When a sumo robot backs onto its ring after running over the edge, this part must lift the nose over the rim, so that an edge sensor beside it, hanging to 1.7 mm over the ring at x 26, passes clear (x back from the blade's edge, z up from the ring). It sits under a steel plate whose underside is flat at z 8 behind x 32 and slopes down at 21° ahead of that, with a 2.5 mm bend radius between; the 2.5 mm plate offers an M3 thread at x 38 and a slot from x 42.75 to 53.25, 10.5 mm wide. One skid may carry 37 N as it slides, indoors, and 600 are needed a year.

The rim has to meet a slope first, then a sole lower than the sensor. I set the sole at 0.8 mm over the ring from x 17 to 29, which leaves 0.9 mm under the sensor. Behind it a 17° ramp climbs to x 53. There it is at z 8.1, just inside the plate's slot, so the rim finds no step.

A key 10 mm long stands in the slot with 0.25 mm of play a side. It keeps the skid from turning and backs up the countersunk screw, whose head lies at least 1 mm inside the ramp.

The upper side follows the plate on both slopes, with a 5 mm radius that clears the bend. The load therefore goes straight through into the plate.

PA12 slides well on the rim, and powder printing needs no mould. Printed on its side, the ramp has no layer steps.

The model, in CadQuery:

```python
"""Skid. Built at its height over the floor; its back lies on the nose and the base."""

from math import cos, radians, sin, tan
import cadquery as cq

PLATE = 2.5
M3_CLEAR = 3.4
M3_SINK = 6.7
WEDGE = 21
BLADE_T = 1.5
SKID_W = 10
SKID_SOLE_X = (17, 29)
SKID_Z = 0.8
SKID_RAMP = 17
SKID_KEY_X = (43, 53)
SKID_KEY_H = 2.2
SKID_SCREW_X, SKID_HEAD_Z = 38, 5.3
BASE_Z = 8

(toe, heel), (key, tail) = SKID_SOLE_X, SKID_KEY_X
under_nose = ((BLADE_T + PLATE) * sin(radians(WEDGE)), -(BLADE_T + PLATE) * cos(radians(WEDGE)))
crest = (under_nose[0] + (BASE_Z - under_nose[1]) / tan(radians(WEDGE)), BASE_Z)
top = BASE_Z + SKID_KEY_H

skid = (
    cq.Workplane("XZ")
    .polyline([
        (toe, SKID_Z),
        (heel, SKID_Z),
        (tail, SKID_Z + (tail - heel) * tan(radians(SKID_RAMP))),
        (tail, top),
        (key, top),
        (key, BASE_Z),
        crest,
        (toe, BASE_Z - (crest[0] - toe) * tan(radians(WEDGE))),
    ])
    .close()
    .extrude(SKID_W / 2, both=True)
    .edges(
        cq.selectors.NearestToPointSelector((crest[0], 0, crest[1]))
        + cq.selectors.NearestToPointSelector((heel, 0, SKID_Z))
    )
    .fillet(2 * PLATE)
)

# Screw from below, with its head sunk into the ramp
screw = (
    cq.Workplane("XZ", origin=(SKID_SCREW_X, 0, 0))
    .polyline([
        (0, 0),
        (M3_SINK / 2, 0),
        (M3_SINK / 2, SKID_HEAD_Z),
        (M3_CLEAR / 2, SKID_HEAD_Z + (M3_SINK - M3_CLEAR) / 2),
        (M3_CLEAR / 2, top),
        (0, top),
    ])
    .close()
    .revolve(360, (0, 0), (0, 1))
)

result = skid.cut(screw)
```
